Two equal gears in a robot's wrist lie too far apart to mesh, so a loose gear between them has to pass the drive on at 1:1.

The two have 27 teeth of module 2 and a 16 mm face, and their axes are 108 mm apart. Halfway between stands a fixed pin, Ø16, hardened and ground. With the pin's shoulder face as datum, both gears' teeth run from 0.1 to 16.1 mm, and a circlip on the pin begins at 16.2. Nothing else limits the width.

Each mesh passes 47 N m at the peak, in both directions, at up to 1,900 rpm. The case is filled with grease. We hob and harden gears here but have no tooth grinder. The need is 300 a year.

Each mesh has 54 mm between axes, so this gear also gets 27 teeth of module 2: pitch 54, tip 58. It is 16 wide, like its mates, which leaves 0.2 mm of end play between shoulder and circlip.

A tooth carries 47 / 0.027 = 1,740 N. Both meshes push the gear the same way, so the pin sees 3,480 N. That calls for rollers: the bore takes a drawn-cup needle bearing of 16 × 22 × 16, as wide as the gear. The cup is held by its fit alone, so the bore is ground to 21.97. The rim under the teeth is still 13.5 mm thick.

An idler's teeth are bent both ways in every turn. At 1,740 / (16 × 2) = 54 MPa before the form factor, case-hardened 16MnCr5 suits that and the wear. The teeth are cut 0.12 mm thin for distortion, and polished.

CAD program (CadQuery, mm):

```python
"""Idler gear. Its teeth run from z = 7 to 23: the pin's shoulder face lies on z = 6.9, and the circlip is toward +z."""

import math
import cadquery as cq

NEEDLES = {"HK1616": (16, 22, 16), "HK2516": (25, 32, 16), "HK4020": (40, 47, 20), "HK6020": (60, 68, 20)}
NEEDLE_SEATS = {name: outside - (0.05 if outside > 40 else 0.03) for name, (_, outside, _) in NEEDLES.items()}  # a drawn cup is held by its fit alone

PRESSURE_ANGLE, GEAR_THINNING = math.radians(20), 0.06  # in modules


def half_tooth(module, count, r, thinned):
    """Half the angle that an involute tooth takes at the radius."""
    pitch_r = module * count / 2
    slope = math.acos(min(1, pitch_r * math.cos(PRESSURE_ANGLE) / r))
    return (math.pi * module / 2 - thinned) / (2 * pitch_r) + math.tan(PRESSURE_ANGLE) - PRESSURE_ANGLE - math.tan(slope) + slope


def spur_teeth(blank, m, n, start, end):
    """Cuts the gaps of a spur gear; a tooth stands on +x."""
    r, root = m * n / 2, 0.35
    thinned = round(GEAR_THINNING * m, 2)  # what is taken off each tooth

    def spot(gap, height, turn_by, side):
        radius = r + m * height
        angle = (2 * gap + 1) * math.pi / n + side * (math.pi / n - half_tooth(m, n, radius, thinned) - m * turn_by / radius)
        return (radius * math.cos(angle), radius * math.sin(angle))

    profile = cq.Workplane("XY", origin=(0, 0, start - 0.5)).moveTo(*spot(0, 1.1, 0, -1))
    for gap in range(n):
        profile = (
            profile
            .spline([spot(gap, height, 0, -1) for height in (0.5, 0, -0.5, root - 1.25)], includeCurrent=True)
            .threePointArc(spot(gap, 0.34 * root - 1.25, 0.31 * root, -1), spot(gap, -1.25, root, -1))
            .lineTo(*spot(gap, -1.25, root, 1))
            .threePointArc(spot(gap, 0.34 * root - 1.25, 0.31 * root, 1), spot(gap, root - 1.25, 0, 1))
            .spline([spot(gap, height, 0, 1) for height in (-0.5, 0, 0.5, 1.1)], includeCurrent=True)
        )
        if gap < n - 1:
            profile = profile.lineTo(*spot(gap + 1, 1.1, 0, -1))
    return blank.intersect(profile.close().extrude(end - start + 1))


MODULE, COUNT, START, END = 2, 27, 7, 23
TIP = MODULE * (COUNT + 2)
EDGE = 0.5

blank = (
    cq.Workplane("XY", origin=(0, 0, START))
    .circle(TIP / 2)
    .circle(NEEDLE_SEATS["HK1616"] / 2)
    .extrude(END - START)
    .edges("%CIRCLE")
    .chamfer(EDGE)
)

result = spur_teeth(blank, MODULE, COUNT, START, END)
```
